- Sits on a servo and drives a robot wrist by toothed belt, at 3.5:1 to a 56-tooth pulley.
- Datum: the servo horn's face; z along the shaft, mm.
- Horn: 20.5 across, four M2 threads on a 16 circle; M2x4 cap screws.
- Belt: GT2, 2 mm pitch, 10 wide, running from z 4.6 to 14.6. It already hangs in place, slack, when servo and pulley slide in along z.
- Outer support: a 4x10 steel pin ending at z 19.2, with a 4x8x3 bearing on it from z 16.2. The pin is fitted before the pulley meets the servo.
- Room round the horn: radius 11.25 up to z 1.4, inside the servo's carrier plate, then 11.4 up to z 4.2.
- Belt pull: 43 N steady, 189 N at the current limit.
- Indoors, 100 a year.

A ratio of 3.5 to 56 teeth means 16 teeth, only 9.7 mm across their tips. The pulley goes into a hanging belt from its free end, so it has no flange there, and a cone beyond the belt leads it in.

The belt's middle is 9.6 mm from the horn. At 189 N that would bend the servo's shaft, so the pin carries the far end in its bearing. The pin sits 7 mm deep in a seat reamed 0.03 mm under size. Between pin and tooth roots 2.1 mm of plastic remains.

A hub 3.6 mm thick spreads to the 16 mm screw circle. Its screw heads are sunk 2 mm, which leaves 1.6 mm under each head and a millimetre between hub and belt.

I print it in PLA, solid, in fine layers with the axis upright, so that each layer draws the full tooth form.

The model, in CadQuery:

```python
"""Drive pulley. Without a flange, and with a lead-in, so that it slides into the belt."""

import math
import cadquery as cq

SMALL_BEARING = (4, 8, 3)
BELT_PITCH = 2
BELT_W = 10
BELT_X = -27.2
DRIVE_TEETH = 16
PITCH_LINE = 0.25
PULLEY_PRESS = 0.03
DRIVE_HUB = 3.6
DRIVE_BEARING_Z = 16.2
WRIST_HORN = (20.5, 2)
WRIST_HORN_PCD = 16
WRIST_HORN_X = -17.6
BELT_TOOTH = 0.75


def pulley_r(teeth):
    """Over the teeth of a pulley."""
    return teeth * BELT_PITCH / math.tau - PITCH_LINE


DRIVE_PIN_Z = DRIVE_BEARING_Z + SMALL_BEARING[2] - 10


def toothed(teeth, height):
    """GT2 grooves."""
    r = pulley_r(teeth)
    slot = 3
    return (
        cq.Workplane("XY")
        .circle(r)
        .extrude(height)
        .polarArray(r - BELT_TOOTH + slot / 2, 0, 360, teeth)
        .slot2D(slot, 2 * 0.58)
        .cutBlind(height)
    )


end, r, shoulder = WRIST_HORN_X - BELT_X + BELT_W / 2, pulley_r(DRIVE_TEETH), DRIVE_BEARING_Z - 0.5
envelope = (
    cq.Workplane("XZ")
    .polyline([(0, 0), (r + 0.1, 0), (r + 0.1, end), (r - 1, shoulder), (2.6, shoulder), (2.6, DRIVE_BEARING_Z), (0, DRIVE_BEARING_Z)])
    .close()
    .revolve(360, (0, 0, 0), (0, 1, 0))
)
hub = cq.Workplane("XY").circle(WRIST_HORN[0] / 2 + 0.5).extrude(DRIVE_HUB)

pulley = (
    toothed(DRIVE_TEETH, DRIVE_BEARING_Z)
    .intersect(envelope)
    .union(hub)
    .copyWorkplane(cq.Workplane("XY", origin=(0, 0, DRIVE_BEARING_Z)))
    .pushPoints([(0, 0)])
    .hole(SMALL_BEARING[0] - PULLEY_PRESS, DRIVE_BEARING_Z - DRIVE_PIN_Z)
    .copyWorkplane(cq.Workplane("XY", origin=(0, 0, DRIVE_HUB)))
    .polarArray(WRIST_HORN_PCD / 2, 0, 360, 4)
    .cboreHole(2 * 1.1, 2 * 2.05, 2)
)

result = pulley
```
